Over the battery hatch of an outdoor drone sits a removable cover that keeps rain out and lets satellite signals in. Measured from the hatch centre and the cover's foot, 4 mm above the deck, it clears an 8 mm upstand round a cross of 322 × 446 and 210 × 606 mm, two packs of 252 × 215 mm together with buckles 62 mm up, and a 60 mm receiver at (0, −265) that reaches 81 mm. M4 thumb screws hold it at (±188, −88) and (±188, 128), squeezing a foam gasket 5 mm wide. Under each screw's head sits a separate ASA gusset with a foot 4 mm thick, solvent-welded to the cover and 82 mm up its side wall. A light unit screws to its front wall, whose foot lies at y = −307, with 2.9 mm screws at x ±88, 10.3 and 82.3 mm up the wall, and an 8 mm jack at x 60, 60 mm up. Eighty a year.

Metal would shut out the satellites, so the hood is plastic. ASA stands sunlight, and at 80 a year a one-sided forming tool is enough. The sheet is formed to a 1.2 mm skin, routed, drilled and painted, all but the patches where the gussets are welded, as solvent can't join ASA through paint.

Forming sets the shape. Walls lean in by 10° at the sides, 6° at the corner facets and 3° at the ends, so the hood leaves its tool, and outer edges are rounded to 8 mm so the sheet does not thin to nothing. The roof is 93 mm above the foot, which leaves about 11 mm over the receiver.

A flange runs all round the foot and gives the gasket a flat seat outside the upstand. It grows into four ears, 20 mm wide, that reach the thumb screws. The ears need their gussets: soft foam squeezed from 6 mm to 4 takes about 18 N from each screw, 12 mm beyond the flange's edge. There a bare ear of 20 × 1.2 mm, in ASA of about 2000 MPa stiffness, would bend by some 18 × 12³ / (3 × 2000 × 2.88) = 1.8 mm, and flange and wall would give as well, so the ears would go down and leave much of the 2 mm squeeze undone. The ears' 5.5 mm holes leave play for the scatter of a formed part. The screws are not symmetrical front to back, so the hood fits one way only.

The model, in CadQuery:

```python
"""Hood, without its gussets. z counts from the lower edge of the drone body's walls, so the hood's foot lies at z = 120.7."""

import math
import cadquery as cq


def sin(a):
    return math.sin(math.radians(a))


def cos(a):
    return math.cos(math.radians(a))


CLEAR = {3: 3.4, 4: 4.5, 5: 5.5}  # clearance holes, ISO 273 medium
BODY_R = 324
PLATE_T, PLATE_GAP, LOWER_TOP = 1.5, 70, 4
UPPER_Z = LOWER_TOP + PLATE_GAP
UPPER_TOP = UPPER_Z + PLATE_T
POST_L = 40
HOOD_POSTS = [(s * 188, y) for y in (-88, 128) for s in (1, -1)]
SKIN = 1.2
POST_HOLE = 5.5
DECK_Z = UPPER_TOP + POST_L + SKIN
HOOD_STOP = (8, 4, 4)
HOOD_Z, ROOF_Z = DECK_Z + HOOD_STOP[2], 214
HOOD_FOOT = [(166, 253), (106, 307)]  # the corners of one quarter; the tail end mirrors the front
HOOD_FLANGE, HOOD_EAR = [(176, 257), (111, 318)], (10, 6)  # ear: half width, blend
HOOD_LEAN = (10, 6, 3)  # side, corner facet, end
HOOD_R = 8
NOSE_SCREWS = [(x, z) for x in (-88, 88) for z in (131, 203)]
JACK_AT = (60, 60)
JACK_D = 8


def quarters(corners):
    """A closed outline from the corners of one quarter."""
    return [*corners, *[(-x, y) for x, y in corners[::-1]], *[(-x, -y) for x, y in corners], *[(x, -y) for x, y in corners[::-1]]]


def facets_of(outline, z, leans):
    """A plane for each side of an outline at height z, leaning inward as it rises."""
    planes = []
    for a, b, lean in zip(outline, outline[1:] + outline[:1], leans):
        along = cq.Vector(b[0] - a[0], b[1] - a[1], 0)
        out = cq.Vector(b[1] - a[1], a[0] - b[0], 0).normalized()
        planes.append(cq.Plane(origin=(*a, z), xDir=along, normal=out * cos(lean) + cq.Vector(0, 0, sin(lean))))
    return planes


HOOD_FACETS = facets_of(quarters(HOOD_FOOT), HOOD_Z, [HOOD_LEAN[k] for k in (1, 2, 1, 0, 1, 2, 1, 0)])
HOOD_FRONT = cq.Plane(origin=(0, -HOOD_FOOT[1][1], HOOD_Z), xDir=(1, 0, 0), normal=(0, -cos(HOOD_LEAN[2]), sin(HOOD_LEAN[2])))
NOSE_SPOTS = [(x, z - HOOD_Z) for x, z in NOSE_SCREWS]
JACK_HOLE = JACK_D + 0.2


def hood_form(inset, bottom):
    """The solid behind all the facets and the roof, inset from them, with its edges rounded but for those at the bottom."""
    form = cq.Workplane("XY", origin=(0, 0, bottom)).box(
        2 * BODY_R, 2 * BODY_R, ROOF_Z - inset - bottom, centered=(True, True, False)
    )
    for plane in HOOD_FACETS:
        form = form.cut(
            cq.Workplane(plane).workplane(offset=-inset).rect(4 * BODY_R, 4 * BODY_R).extrude(2 * BODY_R)
        )
    return form.edges("not <Z").fillet(HOOD_R - inset)


def hood_flange():
    half, blend = HOOD_EAR
    side = HOOD_FLANGE[0][0]
    base = cq.Workplane("XY", origin=(0, 0, HOOD_Z))
    ears = (
        base.pushPoints([(0, y) for x, y in HOOD_POSTS[::2]])
        .slot2D(2 * (HOOD_POSTS[0][0] + half), 2 * half)
        .extrude(SKIN)
    )
    return (
        base.polyline(quarters(HOOD_FLANGE))
        .close()
        .extrude(SKIN)
        .edges("|Z")
        .fillet(HOOD_R)
        .union(ears)
        .edges("|Z")
        .filter(lambda e: abs(abs(e.Center().x) - side) < 0.01 and abs(e.Center().y) < 200)
        .fillet(blend)
        .faces(">Z")
        .workplane(origin=(0, 0, 0))
        .pushPoints(HOOD_POSTS)
        .hole(POST_HOLE)
    )


hood = hood_flange().union(hood_form(0, HOOD_Z + SKIN / 2)).cut(hood_form(SKIN, HOOD_Z - 1))

mouth = max(hood.faces("<Z").val().innerWires(), key=lambda w: w.Length())
hood = hood.newObject(mouth.Edges()).fillet(2.2)

hood = hood.cut(cq.Workplane(HOOD_FRONT).pushPoints(NOSE_SPOTS).circle(CLEAR[3] / 2).extrude(5, both=True))
hood = hood.cut(cq.Workplane(HOOD_FRONT).center(*JACK_AT).circle(JACK_HOLE / 2).extrude(5, both=True))

result = hood
```
